Stacked 60 mm long, these sheets form the stator core of a 4 Nm servo motor with twelve coils and an eight-pole rotor, 63 mm across, that turns at 4,750 rpm. The stack is shrunk into a 112 mm aluminium bore and must stay tight at 150 °C; each tooth takes 40 turns of 1.0 mm wire, laid by a 2.4 mm needle that passes through the slot, and an end insulator with a 2.4 mm peg on the tooth's centre line, 52.5 mm from the axis. About 680,000 sheets are needed a year.

The flux alternates at 4 pole pairs × 79.2 rev/s = 317 Hz, so thin, low-loss sheet pays: M270-35A, 0.35 mm thick. At this number a progressive die punches holes, slots, bore and blank, and a phosphate coat insulates the sheets.

The outside is 112.2 mm. That gives 0.2 mm of interference, of which 0.03 mm is left at 150 °C. The 64 mm bore leaves 0.5 mm of air round the rotor. Teeth are 9 mm wide. Neighbouring teeth are a third of a cycle apart, so the yoke between them carries up to 1 / (2 × sin 60°) = 0.58 of a tooth's flux. That needs 5.2 mm, and the yoke keeps 5.4 mm at its thinnest behind the slots. The 2.5 mm peg holes lie behind the teeth, where 4.6 mm of iron remains beside them and only half as much flux passes, which needs 2.6 mm; the same holes take the stacking pins. The slot mouths are 3.2 mm wide, which gives the needle 0.4 mm a side.

The model, in CadQuery:

```python
"""Stator lamination."""

import math
import cadquery as cq

STATOR_D, STATOR_BORE, STATOR_FIT, SLOTS, FIRST_TOOTH = 112, 64, 0.2, 12, 15
STATOR_SHEET_T = 0.35
TOOTH_W, SHOE_BACK, SLOT_BACK, SLOT_R = 9, 33.8, 49, 0.5
SLOT_MOUTH = 3.2  # a lane of this width stays open between the end insulators and between the coils, for a winding needle of 2.4
PEG_R = 52.5
PEG_HOLE = 2.5


def polar(r, angle):
    return r * math.cos(math.radians(angle)), r * math.sin(math.radians(angle))


def turned_by(point, angle):
    """A point turned about the motor's axis."""
    c, s = polar(1, angle)
    return point[0] * c - point[1] * s, point[0] * s + point[1] * c


def ring_of(d, count, first=0):
    return [polar(d / 2, first + 360 * k / count) for k in range(count)]


def slope(angle):
    return math.tan(math.radians(angle))


HALF_SLOT = 180 / SLOTS


def slot_corners(wall=0.0):
    """One side of the slot that lies along X, from its mouth to the middle of its back; wall moves it into the slot."""
    shoe, back, side = SHOE_BACK + wall, SLOT_BACK - wall, TOOTH_W / 2 + wall
    mouth = shoe * slope(HALF_SLOT) - SLOT_MOUTH / 2 / math.cos(math.radians(HALF_SLOT))
    return [turned_by(p, -HALF_SLOT) for p in ((shoe, mouth), (shoe, side), (back, side), (back, back * slope(HALF_SLOT)))]


def slot_outline():
    side = [(STATOR_BORE / 2 - 1.5, -SLOT_MOUTH / 2), *slot_corners()]
    return side + [(x, -y) for x, y in side[-2::-1]]


PEGS = ring_of(2 * PEG_R, SLOTS, FIRST_TOOTH)

# every corner of the slot is rounded but the two inside the bore
slot = (
    cq.Workplane("XY")
    .polyline(slot_outline())
    .close()
    .extrude(STATOR_SHEET_T)
    .edges("|Z and (not <X)")
    .fillet(SLOT_R)
)

lamination = (
    cq.Workplane("XY")
    .circle((STATOR_D + STATOR_FIT) / 2)
    .circle(STATOR_BORE / 2)
    .pushPoints(PEGS)
    .circle(PEG_HOLE / 2)
    .extrude(STATOR_SHEET_T)
)
for k in range(SLOTS):
    angle = FIRST_TOOTH + HALF_SLOT + 360 * k / SLOTS
    lamination = lamination.cut(slot.rotate((0, 0, 0), (0, 0, 1), angle))

result = lamination
```
